Two folding propeller blades are trapped between a hub and this plate. z 0 is the plate's underside, on the shaft axis; all sizes in mm.

- The hub's posts touch z 0 at the centre and at both blade pivots, x ±9.3.
- Blade eyes, 8 wide, swing just under the plate.
- A Ø2 rivet passes through each pivot. It grips exactly 6.0, starting at z −4.8, and its head is Ø3.5 x 1.2.
- The motor shaft ends below z 0.

Each blade pulls its pivot outward with about 190 N at full speed, and the plate takes half. It spins in the open, close to the user's fingers when fitting. With four propellers per aircraft, we need 200,000 a year. One design must serve both directions of spin.

The rivet sets the thickness under its head: 6.0 − 4.8 = 1.2 mm. The plate is 1.7 mm thick for strength, so each head sits in a recess 4.8 mm across and 0.5 mm deep. That also leaves only 0.7 mm of it standing proud.

In plan it is a plain slot shape, 26.6 x 8 mm, as wide as the blade eyes. It is symmetrical about both axes, so one mould serves both directions of spin.

The weakest section is through a rivet hole, where about 8.6 mm² is left. Half a blade's pull gives 95 N / 8.6 mm² = 11 MPa, a small part of what PA6-GF30 bears. Injection moulding makes holes and recesses in the same shot, with the parting at the flat underside.

The 2.05 mm holes are close on the rivets, which keeps the pivots in place. A 0.4 mm chamfer takes the sharp edge off the top. There is also a shallow 11.5 x 5 mm recess in the middle.

CAD program (CadQuery, mm):

```python
"""Hub plate. Its underside, z 0 in the brief, lies here at PLATE_Z = 27.8."""

import cadquery as cq

HUB_Z = 23
HUB_T = 1.7
HUB_W = 8
BLADE_PIVOT = 9.3
EYE_T = 2.8
EYE_PLAY = 0.15
BLADE_Z = HUB_Z + HUB_T + EYE_PLAY + EYE_T / 2
PLATE_Z = BLADE_Z + EYE_T / 2 + EYE_PLAY
SIDES = (1, -1)
RIVET_SINK = 0.5

plate = (
    cq.Workplane("XY")
    .workplane(offset=PLATE_Z)
    .slot2D(2 * BLADE_PIVOT + HUB_W, HUB_W)
    .extrude(HUB_T)
    .faces(">Z")
    .edges()
    .chamfer(0.4)
    .faces(">Z")
    .workplane(origin=(0, 0, 0))
    .pushPoints([(side * BLADE_PIVOT, 0) for side in SIDES])
    .cboreHole(2 * 1.025, 2 * 2.4, RIVET_SINK)
    .faces(">Z")
    .workplane(origin=(0, 0, 0))
    .slot2D(11.5, 5)
    .cutBlind(-0.3)
)

result = plate
```
